- Underside of a walking toy's foot. It keeps two rollers in place and must never touch the table, even with the toy leaning 1.4 degrees.
- Datum: floor, foot's centreline, crank axis. X outward, Y to the heel, Z up; mm.
- Foot shell: sits on it at Z 3.3, outline 15.4 wide, Y -15.8 to 16.5, which is 0.1 inside this part's all round. Inside, its hollow starts 1.2 from the shell's outline and narrows upward to a deck at Z 7.3.
- Rollers: 5.5 across, 2.8 wide, at X 3, Y -8.5 and 10.5. Their 1.0 axles at Z 2.75 lie in forks of the shell that open downward and end at Z 2.2.
- A tread's shoe, 3 x 5, passes through at X 3.1, Y 0.
- Two 1.7 x 6 screws, heads 3.2 across, come from below at X -2.2, Y ±5.9. They must reach 4 past the shell's 1.0 deck.
- 200,000 a year.

I make it a shallow ABS tray with 1.2 mm walls and its underside 0.5 mm above the floor. A lean of 1.4 degrees lowers the outer edge, 4.8 mm beyond the rollers, by only 0.12.

Four pads rise from the tray to Z 2.15, just under the forks. They close them, so the axles can't fall out, yet they stay 0.1 mm clear of the axles. The windows leave 0.2 mm at each side of the rollers and the shoe.

The screws are 6 long and must go 4 into what lies above the deck, so their heads have to sit 1.0 below it. Two tubes, 5.3 across, carry them up there and bear on the deck, with 3.5 mm counterbores from below. Three small ribs centre the tray across the shell; lengthwise only the screws place it, with 0.1 mm of play each way in their 1.9 mm holes. Everything draws straight up or down, so the mould needs no slides.

CAD program (FreeCAD, mm):

```python
"""Left sole."""

import math
import FreeCAD as App
import Part
from FreeCAD import Vector

DRAFT = 0.6
WALL = 1.2  # the tray's wall and floor
THIN = 1.0  # inner walls and small pieces
PLAY = 0.1  # round what only lies in its seat
RUNNING = 0.2  # on the rollers' diameter, and at each side of rollers and shoe
CLEAR_D = 1.9
COUNTERBORE_D = 3.5
TUBE_D = 5.3
FOOT_SCREW_X, FOOT_SCREW_Y = 6.8, 5.9
TREAD_IN = 10.6
PAD_T = 0.5
PAD_W = 3
PAD_L = 5
FOOT_X, FOOT_W, TOE_Y, HEEL_Y, HEEL_R = 9, 15.6, -8.1, 16.6, 5
SOLE_EDGE_R, SOLE_TOP, SOLE_STEP = 1.8, 3.3, 0.1
DECK = 8.3
SOLE_RIBS, SOLE_RIB_L, SOLE_RIB_RISE = [(-1, 0), (1, -4.2), (1, 4.6)], 1.6, 0.8  # (side, y)
ROLLER_D = 5.5
ROLLER_W = 2.8
ROLLER_R = 0.5
ROLLER_X = 3
ROLLER_Y = (-8.5, 10.5)
FORK_END = 2.2
CHEEK_L = 3
UP = Vector(0, 0, 1)
DOWN = Vector(0, 0, -1)


def pegs(roots, way, d, length, draft=DRAFT):
    """Round posts or holes, d across at their far end and wider by the draft at their roots."""
    if draft:
        root_r = d / 2 + length * math.tan(math.radians(draft))
        return [Part.makeCone(root_r, d / 2, length, Vector(*root), way) for root in roots]
    return [Part.makeCylinder(d / 2, length, Vector(*root), way) for root in roots]


def rectangle(centre, w, h):
    corners = [(-w / 2, -h / 2), (w / 2, -h / 2), (w / 2, h / 2), (-w / 2, h / 2), (-w / 2, -h / 2)]
    return Part.makePolygon([centre + Vector(x, y, 0) for x, y in corners])


def blocks(roots, way, w, h, length, draft=DRAFT):
    """Square ribs or pockets, w along X and h across at their far end, and wider by the draft at their roots."""
    more = 2 * length * math.tan(math.radians(draft))
    shapes = []
    for root in roots:
        root = Vector(*root)
        ends = [rectangle(root, w + more, h + more), rectangle(root + way * length, w, h)]
        shapes.append(Part.makeLoft(ends, True, True))
    return shapes


def foot_plan(inset, z):
    r = FOOT_W / 2 - inset
    heel = HEEL_Y - inset
    c = HEEL_R - inset
    k = c * (1 - math.sqrt(0.5))

    def p(x, y):
        return Vector(x, y, z)

    return Part.Wire([
        Part.Arc(p(-r, TOE_Y), p(0, TOE_Y - r), p(r, TOE_Y)).toShape(),
        Part.LineSegment(p(r, TOE_Y), p(r, heel - c)).toShape(),
        Part.Arc(p(r, heel - c), p(r - k, heel - k), p(r - c, heel)).toShape(),
        Part.LineSegment(p(r - c, heel), p(c - r, heel)).toShape(),
        Part.Arc(p(c - r, heel), p(k - r, heel - k), p(-r, heel - c)).toShape(),
        Part.LineSegment(p(-r, heel - c), p(-r, TOE_Y)).toShape(),
    ])


def tapered_foot(inset, end, taper):
    """The foot's plan at SOLE_TOP, drawn in by the taper on its way to the height of end."""
    more = abs(end - SOLE_TOP) * math.tan(math.radians(taper))
    return Part.makeLoft([foot_plan(inset, SOLE_TOP), foot_plan(inset + more, end)], True, True)


def foot_room(less=0):
    """The hollow under the deck."""
    return tapered_foot(SOLE_STEP + WALL + less, DECK - THIN, 21)


def cheeks(root, way, height, travel):
    """Blocks on both sides of each roller, the outer ones run into the wall."""
    gap = ROLLER_W / 2 + RUNNING
    ribs = []
    for x, w in ((ROLLER_X - gap - THIN / 2, THIN), (ROLLER_X + gap + FOOT_W / 8, FOOT_W / 4)):
        ribs += blocks([(x, y - travel / 2, root) for y in ROLLER_Y], way, w, CHEEK_L + travel, height)
    return ribs


def shoe_window(bottom, top):
    """The way for the tread's shoe through foot and sole."""
    w, h = PAD_W + 2 * RUNNING, PAD_L + 4 * RUNNING
    x = TREAD_IN + PAD_W / 2 - FOOT_X
    return Part.makeBox(w, h, top - bottom, Vector(x - w / 2, -h / 2, bottom))


def roller_window(x, y, travel):
    w, h = ROLLER_W + 2 * RUNNING, ROLLER_D + RUNNING + travel
    box = Part.makeBox(w, h, SOLE_TOP, Vector(x - w / 2, y - h / 2, 0))
    return box.makeFillet(ROLLER_R, [e for e in box.Edges if e.BoundBox.ZLength > SOLE_TOP / 2])


def sole_body(inset=0):
    bottom = PAD_T + inset
    body = tapered_foot(inset, bottom, 2)
    edges = [e for e in body.Edges if abs(e.CenterOfMass.z - bottom) < 0.001]
    return body.makeFillet(SOLE_EDGE_R - inset, edges)


travel = 0

floor, top = PAD_T + WALL, DECK - THIN
screws = [(FOOT_SCREW_X - FOOT_X, side * FOOT_SCREW_Y) for side in (-1, 1)]
sole = sole_body().cut(sole_body(WALL))

# three ribs centre it across the foot, and four pads close the axles' forks
ribs = blocks([(side * (FOOT_W / 2 - SOLE_RIB_L), y, floor) for side, y in SOLE_RIBS], UP, 2 * SOLE_RIB_L, WALL, SOLE_TOP + SOLE_RIB_RISE - floor)
ribs += cheeks(floor, UP, FORK_END - PLAY / 2 - floor, travel)
room = sole_body(THIN / 2).fuse(foot_room(PLAY / 2))
sole = sole.multiFuse([rib.common(room) for rib in ribs]).removeSplitter()

# windows for the rollers
for y in ROLLER_Y:
    sole = sole.cut(roller_window(ROLLER_X, y - travel / 2, travel))
sole = sole.cut(shoe_window(PAD_T, floor))

sole = sole.multiFuse(pegs([(*at, floor) for at in screws], UP, TUBE_D, top - floor)).removeSplitter()  # screw tubes
for hole in pegs([(*at, PAD_T) for at in screws], UP, COUNTERBORE_D, top - THIN - PAD_T):
    sole = sole.cut(hole)
for hole in pegs([(*at, top) for at in screws], DOWN, CLEAR_D, THIN, 0):
    sole = sole.cut(hole)

result = sole.removeSplitter()
Part.show(result)
```
